The lid closes a robot's head and carries its two circuit boards underneath, so that both come out with it. Take the underside as z 0 and the head's middle as x 0, y 0.

The head's rebate is 93 x 82 mm with R4 corners, 2.4 deep, centred at x 4.5. Its M3 threads are at x -38.5 and 47.5, y ±37.5.

An Arduino Uno hangs below, components down. Its 3.2 mm holes are at (29.2, -18.5), (-22.8, -13.4), (-22.8, 14.6) and (28.0, 29.8). A socket strip starts 2.3 mm from the centre of the last one. The USB socket's axis must lie 11.25 mm under the lid to meet its port; it is 5.45 mm from the board's component side, and the board is 1.6 thick.

A shield plugs onto the Uno. Its upper face is 16.8 mm under the lid, and its 2.5 mm holes are at (26.7, -30), (-29.3, -30) and (-29.3, 28.8).

Plugs are pushed on and pulled off by hand. Make 50 a year.

The USB axis fixes the Uno's height: 11.25 less 5.45 and 1.6 leaves standoffs of 4.2 mm. Three of them take 2.2 mm tapping screws. At the fourth hole a 4.2 mm screw head would clear the socket strip by only 0.2 mm, so a 2.8 mm peg locates the board there instead.

The shield gets three posts of its own, 16.8 mm long. Without them, its header pins alone would take the pull each time a servo plug comes off.

The plate is 2.4 mm thick and fills the rebate flush, with 0.3 mm of play a side. I print it in PLA with the outer face on the bed. That gives a smooth top, and all the standoffs and posts grow upward without supports. Four 3.4 mm holes pass the lid screws, whose heads stand proud for a hex key.

The part in build123d (millimetres):

```python
"""Lid. Its underside is z = 0."""

from build123d import *

PLAY = 0.3  # a side, between two printed pieces
LEAD_IN = 0.4
SEAM = 0.3  # chamfer on the plate's lower edge and the mouths of the shield posts' holes
M3_HOLE = 3.4
SMALL_PILOT_D = 1.8
WIDTH = 104.0
DEPTH = 84.0
CORNER_R = 5.0
SCREW_INSET = 4.5
CORNER_X, CORNER_Y = WIDTH / 2 - SCREW_INSET, DEPTH / 2 - SCREW_INSET
BEVEL = 9.0
LID_T, RIM = 2.4, 1.0  # the lid lies inside the head's rim
LID_SCREWS = [(x, y) for x in (-WIDTH / 2 + BEVEL + SCREW_INSET, CORNER_X) for y in (-CORNER_Y, CORNER_Y)]
STANDOFF_D, STANDOFF_H, PEG_D, PEG_H = 6.0, 4.2, 2.8, 2.4
UNO_W = 53.3
PCB_T = 1.6
UNO_SCREWS, UNO_PEG = [(13.97, 2.54), (66.04, 7.62), (66.04, 35.56)], (15.24, 50.8)
SOCKET_H = 8.5
STRIP_H = 2.5
UNO_X = 43.2
UNO_Y = -21.0
SHIELD_X0, SHIELD_X1, SHIELD_Y0, SHIELD_R = 13.0, 76.0, -12.5, 3.5
SHIELD_Z = PCB_T + SOCKET_H + STRIP_H
SHIELD_SCREWS = [(SHIELD_X0 + SHIELD_R, SHIELD_Y0 + SHIELD_R), (SHIELD_X1 - SHIELD_R, SHIELD_Y0 + SHIELD_R), (SHIELD_X1 - SHIELD_R, UNO_W - SHIELD_R)]
SHIELD_PILOT_L = 7.0
UP = (Align.CENTER, Align.CENTER, Align.MIN)
DOWN = (Align.CENTER, Align.CENTER, Align.MAX)


def mouths(builder, z, d):
    """The rims of the upright holes of one diameter at height z."""
    return [e for e in builder.edges().filter_by(GeomType.CIRCLE).filter_by_position(Axis.Z, z - 0.01, z + 0.01) if abs(2 * e.radius - d) < 0.01]


def head_outline(drawn_in, inset):
    """A section of the head, with its bevelled side drawn in, and all its sides by inset."""
    with BuildSketch() as outline:
        with Locations((drawn_in / 2, 0)):
            RectangleRounded(WIDTH - drawn_in - 2 * inset, DEPTH - 2 * inset, CORNER_R - inset)
    return outline.sketch


under = lambda holes, drop: [(UNO_X - x, UNO_Y + y, -drop) for x, y in holes]
with BuildPart() as lid:
    with BuildSketch():
        add(head_outline(BEVEL, RIM + PLAY))
    extrude(amount=LID_T)
    chamfer(lid.edges().group_by(Axis.Z)[0], SEAM)
    with Locations(*LID_SCREWS):
        Cylinder(M3_HOLE / 2, LID_T, align=UP, mode=Mode.SUBTRACT)
    # Standoffs on the Uno R3 hole pattern: three screws and a peg
    with Locations(*under(UNO_SCREWS + [UNO_PEG], STANDOFF_H)):
        Cylinder(STANDOFF_D / 2, STANDOFF_H, align=UP)
    with Locations(*under(UNO_SCREWS, STANDOFF_H)):
        Cylinder(SMALL_PILOT_D / 2, STANDOFF_H + LID_T / 2, align=UP, mode=Mode.SUBTRACT)
    with Locations(*under([UNO_PEG], STANDOFF_H)):
        Cylinder(PEG_D / 2, PEG_H, align=DOWN)
    chamfer(lid.edges().group_by(Axis.Z)[0], LEAD_IN)
    # Three posts beside the Uno carry the shield
    with Locations(*under(SHIELD_SCREWS, STANDOFF_H + SHIELD_Z)):
        Cylinder(STANDOFF_D / 2, STANDOFF_H + SHIELD_Z, align=UP)
        Cylinder(SMALL_PILOT_D / 2, SHIELD_PILOT_L, align=UP, mode=Mode.SUBTRACT)
    chamfer(mouths(lid, -STANDOFF_H - SHIELD_Z, SMALL_PILOT_D), SEAM)

result = lid.part
```
